A drone finds its way home by a satellite receiver with a compass, in a round housing on a bracket behind the hub. This is the lower half of that housing. Heights are from its underside.

- It is stuck by a foam pad, 22 x 20 mm, to a round deck 36 mm across.
- The upper half is a dome, 74 mm in diameter. Its lip reaches 0.4 mm down into this part, and narrows from 70.4 mm at the seam to 70.2 mm at its end. The dome is glued on.
- The receiver is a board of 32 x 32 mm that weighs 16 g. In the middle of its underside are parts 16 x 12 mm and 2.4 mm high. It is glued in place.
- A lead 1.8 mm thick leaves toward the hub.
- Full sun for years, dust, -5 to 40 °C. Nothing magnetic or conducting may be near the receiver.
- 2,000 a year.

Years of sun on a plastic that radio must pass through point to ASA, which keeps its colour and toughness outdoors where ABS turns brittle. The part is moulded as a shallow dish.

Its foot is 38 mm across, to cover the deck. From there the wall slopes out to the dome's 74 mm at a height of 8.5 mm. The slope gives the mould generous draft and saves the weight of a full-width floor. The wall is about 1.5 mm thick. At the seam the opening is 70.6 mm wide and takes the dome's lip, 70.4 mm there, with 0.2 mm of play.

Four posts at (±11, ±11) mm hold the board 5 mm up. The floor is 1.5 mm thick, so the parts under the board have 1.1 mm to spare. A slot 3 mm wide runs from the rim down the sloping wall on the hub's side. The lead is laid into it from above before the dome goes on. The slot goes right through the wall and is about 11 mm long, so the 1.8 mm lead alone would leave most of it open to dust. It is filled round the lead with neutral-curing silicone, from outside and after the dome is glued on, since glue doesn't hold on silicone.

The model, in CadQuery:

```python
"""Satellite base."""

import cadquery as cq

DRAFT = 1.0
GPS_D = 74
GPS_FOOT_D = 38
GPS_RIM = 7
GPS_SPLIT = 8.5
GPS_WALL = 1.5
GPS_POSTS = 22
GPS_POST_H = 5


def turned(profile):
    """A half section of (diameter, z) corners, revolved about z."""
    points = [(d / 2, z) for d, z in profile]
    return cq.Workplane("XZ").polyline(points).close().revolve(360, (0, 0, 0), (0, 1, 0))


def satellite_base_room():
    return turned([
        (0, GPS_WALL),
        (GPS_FOOT_D - 0.6, GPS_WALL),
        (GPS_D - 2 * GPS_WALL - 0.6, GPS_RIM + 1),
        (GPS_D - 2 * GPS_WALL - 0.4, GPS_SPLIT),
        (0, GPS_SPLIT),
    ])


base = turned([
    (0, 0),
    (GPS_FOOT_D, 0),
    (GPS_D - 0.4, GPS_RIM),
    (GPS_D, GPS_SPLIT),
    (0, GPS_SPLIT),
]).cut(satellite_base_room())

post = cq.Solid.makeCone(1.5, 1.3, GPS_POST_H - 1)
posts = (
    cq.Workplane("XY", origin=(0, 0, 1))
    .rarray(GPS_POSTS, GPS_POSTS, 2, 2)
    .eachpoint(lambda loc: post.moved(loc))
)
base = base.union(posts)

# way out for the lead; filled round it with silicone
lead = (
    cq.Workplane("XY", origin=(0, -GPS_D / 2, 0))
    .placeSketch(cq.Sketch().rect(3, 18).vertices().fillet(1))
    .extrude(GPS_SPLIT + 1, taper=-DRAFT)
)
base = base.cut(lead)

result = base
```
